In a prosthetic forearm, the lead to the hand runs from a circuit board through the turning wrist. We need an anchor for it on the board, so that the twist of 105 degrees each way never reaches the plug. 50 a year.

Datum: the board's centre on its top face, X toward the wrist. The board's two front screws, 2.2 mm thread-forming, stand at (18.5, ±18.5). The lead's socket, with its plug in, covers X 13.1 to 20.7 and Y ±6.4, and is 2 mm high. It opens toward the elbow, so the lead loops back over it.

The lead is about 4 mm wide and 1.3 mm thick. A cable tie 2.5 mm wide holds it at X 15.6. The wrist's axis is 4.9 mm above the board, and pins of another board end 14.4 mm above. The load is only the lead's twist and handling.

The anchor has to stand over the socket, because the tie point lies right above it. So it is a bridge on the board's two front screws, and needs no holes of its own in the board.

It is printed in PA12, standing on its feet: a small, odd shape with hardly any load, and too few a year for a mould. The feet are 5.6 mm across and 3 mm thick. The arch is 29 mm wide at the board and leaves 2.5 mm of height, 0.5 mm over the plug. The beam is 2.6 mm wide and 3.8 mm high.

From its middle a 5 mm horn points toward the elbow. Its top is cut flat, about 4.9 mm wide, so the lead lies flat under the tie. The flat is level with the beam at 6.3 mm, so the lead runs straight on to the wrist, close to its axis. A lip at the horn's end stands out 0.8 mm to each side and keeps the tie from slipping off.

The model, in OpenSCAD:

```openscad
// Lead saddle.

$fn = 96;

GAP = 0.3;  // play beside the tie, and how far the beam reaches in over the top of each foot
CLEAR = 2.5;  // clearance holes
CONTROL_HOLE = [18.5, 18.5];
HORN_D = 5;
HORN_FLAT = 0.5;
HORN_LIP = [0.8, 1];
TIE = [2.5, 1];
// bridges the hand's socket on the board's front screws
SADDLE_T = 2.6;
SADDLE_FOOT = [5.6, 3];
SADDLE_ARCH = [25, 2.5];
SADDLE_TIE = [15.6, 0, 5.8];
eps = 0.01;

x = CONTROL_HOLE[0];
y = CONTROL_HOLE[1];
foot_d = SADDLE_FOOT[0];
foot_t = SADDLE_FOOT[1];
span = SADDLE_ARCH[0];
clear = SADDLE_ARCH[1];
top = SADDLE_TIE[2] + HORN_FLAT;
half = [
    [0, clear], [span / 2, clear], [span / 2 + 2, 0], [y, 0],
    [y, foot_t], [y - foot_d / 2 + GAP, foot_t], [span / 2 + 1, top], [0, top]
];

// Extrudes an end view (y, z) between two values of x.
module along(x0, x1) {
    translate([x0, 0, 0])
        rotate([90, 0, 90])
            linear_extrude(x1 - x0)
                children();
}

// A horn along X from that far behind its tie. The lead lies on its flat, and a lip keeps the tie on.
module tie_horn(root) {
    high = HORN_LIP[0];
    thick = HORN_LIP[1];
    neck = TIE[0] / 2 + GAP;
    width = HORN_D + 2 * high;

    difference() {
        translate([-root, 0, 0])
            rotate([0, 90, 0])
                cylinder(d = HORN_D, h = root + neck + eps);
        translate([-root - 1, -HORN_D, HORN_FLAT])
            cube([root + neck + 2, 2 * HORN_D, HORN_D]);
    }
    translate([neck, -width / 2, -HORN_D / 2])
        cube([thick, width, HORN_D / 2 + HORN_FLAT]);
}

module saddle() {
    difference() {
        union() {
            along(x - SADDLE_T / 2, x + SADDLE_T / 2)
                for (side = [-1, 1])
                    polygon([for (p = half) [side * p[0], p[1]]]);
            for (side = [-1, 1])
                translate([x, side * y, 0])
                    cylinder(d = foot_d, h = foot_t);
        }
        for (side = [-1, 1])
            translate([x, side * y, -eps])
                cylinder(d = CLEAR, h = foot_t + 2 * eps);
    }
    translate(SADDLE_TIE)
        rotate([0, 0, 180])
            tie_horn(x - SADDLE_TIE[0]);
}

saddle();
```
